- Holds a robot's controller board above a flat 5 mm plastic deck and shields its soldered side.
- Board: 80 × 52 × 1.6 mm, 2 mm corner radius, with 3.2 mm holes 4 mm in from its edges. Pin tails stand 1.8 mm out below.
- Datum: the board's centre. The deck has M3 holes at (±36, ±22).
- M3 × 20 screws go down through board, tray and deck into lock nuts 5 mm high.
- Neighbouring boards begin 53 mm to either side and 31 mm behind; a battery holder begins 41 mm in front. Two rubber grommets for leads, 25 mm across with a 15 mm bore, lie flush in the deck at (-24, -35) and (52, 28), with x to the right and y to the back.
- Plugs are pushed in from above by hand, so the board must not rock.
- Indoors, up to 35 °C. Two a year.

Two trays a year suit a filament printer. PETG insulates, and every hollow opens upward, so the tray prints flat on its floor without supports.

The screw sets the height. Of its 20 mm, the deck takes 5 and the nut 5. A tray 9 mm high with the board flush in its rim leaves 1 mm of thread beyond the nut.

The board lies in a seat 1.6 mm deep with 0.3 mm of play all round. Below it a well goes down to a 2 mm floor. That is 5.4 mm of depth, so the 1.8 mm pin tails stay 3.6 mm clear.

Four corner pads, 8 mm square, carry the board right at its screws. Clamping forces go straight down to the deck there, and the board carries the plug forces to the pads. The walls are 2 mm thick, which makes the tray 84.6 × 56.6 mm, inside the room between the boards and the battery holder. It covers part of both grommets' lips, which are flush with the deck, so the grommets go in first. Its front edge also overhangs the front grommet's bore by 0.8 mm, which leaves 14.2 of the 15 mm open for the leads. The screw holes are 3.6 mm.

CAD program (OpenSCAD, mm):

```openscad
// Controller tray.

$fn = 96;

CLEAR_M3 = 3.6;
EDGE = 0.5;  // chamfer round the underside
PRINT_PLAY = 0.3;
BOARD_T = 1.6;
BOARD_R = 2;
BOARD_INSET = 4;
CONTROLLER_SIZE = [80, 52];
TRAY_WALL = 2;
TRAY_FLOOR = 2;
TRAY_H = 9;
TRAY_BOSS = 8;
eps = 0.01;

function corners(size) =
    [for (i = [-1, 1], j = [-1, 1]) [i * (size[0] / 2 - BOARD_INSET), j * (size[1] / 2 - BOARD_INSET)]];

room = [for (v = CONTROLLER_SIZE) v + 2 * PRINT_PLAY];

module rounded_rectangle(size, r) {
    offset(r = r)
        square([size[0] - 2 * r, size[1] - 2 * r], center = true);
}

module body() {
    size = [for (v = room) v + 2 * TRAY_WALL];
    r = BOARD_R + TRAY_WALL;
    hull() {
        linear_extrude(TRAY_H)
            rounded_rectangle([for (v = size) v - 2 * EDGE], r - EDGE);
        translate([0, 0, EDGE])
            linear_extrude(TRAY_H - EDGE)
                rounded_rectangle(size, r);
    }
}

// room for the leads, between four corner pads
module well() {
    offset(r = BOARD_R) offset(r = -2 * BOARD_R) offset(delta = BOARD_R)
        difference() {
            square(room, center = true);
            for (i = [-1, 1], j = [-1, 1])
                translate([i * room[0] / 2, j * room[1] / 2])
                    square(2 * TRAY_BOSS, center = true);
        }
}

difference() {
    body();
    translate([0, 0, TRAY_H - BOARD_T])
        linear_extrude(BOARD_T + eps)
            rounded_rectangle(room, BOARD_R);
    translate([0, 0, TRAY_FLOOR])
        linear_extrude(TRAY_H - TRAY_FLOOR + eps)
            well();
    for (p = corners(CONTROLLER_SIZE))
        translate([p[0], p[1], -eps])
            cylinder(h = TRAY_H + 2 * eps, d = CLEAR_M3);
}
```
